Under each upper dish of a serving robot lies a plate that carries it; 1,000 are needed a year. Origin is the plate's centre, x along its length.

It rests on two metal angles, 320 mm long, whose flat tops lie between y 121 and 141 mm on either side. They have 7 mm holes at x ±140, y ±129, wide enough to take up the frame's scatter. The dish drops over the plate: its underside recess is 464 × 290 mm with 107 mm corners, 2.5 mm deep, and its floor has to lie flat.

The dish carries 10 kg. A guest may also lean on its end with 150 N at x = 220. The plate sits high on the robot, so spare weight is unwelcome. Spills and damp cloths reach it.

The plate must support the dish to its ends, 71 mm beyond the angles, and be light. Aluminium 5052-H32 resists damp; laser-cut and powder-coated, it needs no tool.

It is 462 × 288 mm with 106 mm corners, 1 mm inside the dish's recess all round. Fifteen windows of 56 mm square at 76 mm pitch remove over a third of the area, about 0.36 kg.

The lean decides the thickness. The 51 mm strip outside the last windows first carries it crosswise, half to each side, at most 121 mm. At 3 mm thickness that gives 75 × 121 / (51 × 3² / 6) = 119 MPa, under the alloy's yield of about 190; 2 mm would reach 267. Edge bands 34 mm wide then take each half 60 mm back to the angles, at 88 MPa.

Four 4 mm holes at x ±140, y ±129 take pressed M4 studs, which hang down through the wide holes of the angles. The nuts then sit below, on 12 mm washers, since an M4 nut is only 7 mm across flats and would barely catch the rims of the angles' holes; and the top stays flat for the dish.

CAD program (CadQuery, mm):

```python
"""Tray plate."""

import cadquery as cq

WALL = 3  # the dish's rim around its recess
TRAY = (470, 296, 110)
TRAY_PLATE_T = 3
PLATE_WINDOW = 56
PLATE_WINDOW_PITCH = 76
TRAY_STUDS = (280, 258)


def plate_of(tray, thickness, windows):
    """The plate that carries a dish out to its ends"""
    length, depth, corner = tray
    plate = (
        cq.Workplane("XY")
        .box(length - 2 * WALL - 2, depth - 2 * WALL - 2, thickness, centered=(True, True, False))
        .edges("|Z")
        .fillet(corner - WALL - 1)
    )
    openings = (
        cq.Workplane("XY")
        .rarray(PLATE_WINDOW_PITCH, PLATE_WINDOW_PITCH, *windows)
        .box(PLATE_WINDOW, PLATE_WINDOW, thickness, centered=(True, True, False))
        .edges("|Z")
        .fillet(12)
    )
    return plate.cut(openings)


studs = cq.Workplane("XY").rarray(*TRAY_STUDS, 2, 2).circle(4 / 2).extrude(TRAY_PLATE_T)

result = plate_of(TRAY, TRAY_PLATE_T, (5, 3)).cut(studs)
```
